A floor-cleaning robot's squeegee hangs on two joints, one that lets it swing by 30° each way and one that lets it rock by a few degrees, and the same pin serves both. It stands square on a 5 mm plate with a 20.2 mm hole; from the plate's face, plastic bushes with a running bore of about 20.1 mm fill the first 70.5 to 71 mm, and beyond them the pin must be held in a way that a fitter can undo. A knock at the blade's tip bends the pin at the plate with 250 N x 380 mm = 95 Nm, a catch in the middle pulls along it with 670 N, dirty water runs over it, and 400 are needed a year.

Dirty water and plastic bushes call for a smooth surface that stays smooth, so the pin is turned from stainless 304 bar.

The bushes set the 20 mm diameter. At the plate 95 Nm act on 785 mm³, which is 121 MPa and below the steel's yield of about 210 MPa.

A head of 34 x 5 mm bears on the back of the plate and is welded there. It takes the pull by its shoulder, and its rim gives the weld room away from the running surface.

A standard 15 mm E-clip holds the other end. Its groove begins 71.2 mm from the plate's face, so the bushes have 0.2 to 0.7 mm of end play. The groove cuts the pin to 15 mm, but no bending reaches that far. The clip is open on one side and touches only part of the groove's 137 mm² ring, but even on half of it the 670 N pull presses with only 10 MPa. The tip is chamfered to slip through the bushes.

The model, in build123d:

```python
"""Swing pin, drawn from the plate's face at z = 0. Its head is welded to the plate's back; the groove takes a DIN 6799 15 clip"""

from build123d import *

STOUT = 5
BUSH_FLANGE = 1
SWING_PIN = 20
BOSS_L = 69


def outline(corners, grow=0):
    """A flat face through corners (x, y) or (x, y, radius), grown all round."""
    with BuildSketch() as face:
        Polygon(*[c[:2] for c in corners], align=None)
        for x, y, r in (c for c in corners if len(c) > 2 and c[2]):
            fillet(face.vertices().sort_by_distance((x, y, 0))[0], r)
        if grow:
            offset(amount=grow, kind=Kind.INTERSECTION)
    shape = face.face()
    return shape if shape.normal_at().Z > 0 else -shape


def turned(profile):
    """A profile of (diameter, z) revolved about z."""
    return Solid.revolve(Plane.XZ * outline([(c[0] / 2, *c[1:]) for c in profile]), 360, Axis.Z)


groove = BOSS_L + 2 * BUSH_FLANGE + 0.2
with BuildPart() as pin:
    add(turned([(0, -STOUT - 5), (33, -STOUT - 5), (34, -STOUT - 4.5), (34, -STOUT), (SWING_PIN, -STOUT), (SWING_PIN, groove), (15, groove), (15, groove + 1.55), (SWING_PIN, groove + 1.55),
                (SWING_PIN, groove + 4), (SWING_PIN - 2, groove + 5), (0, groove + 5)]))

result = pin.part
```
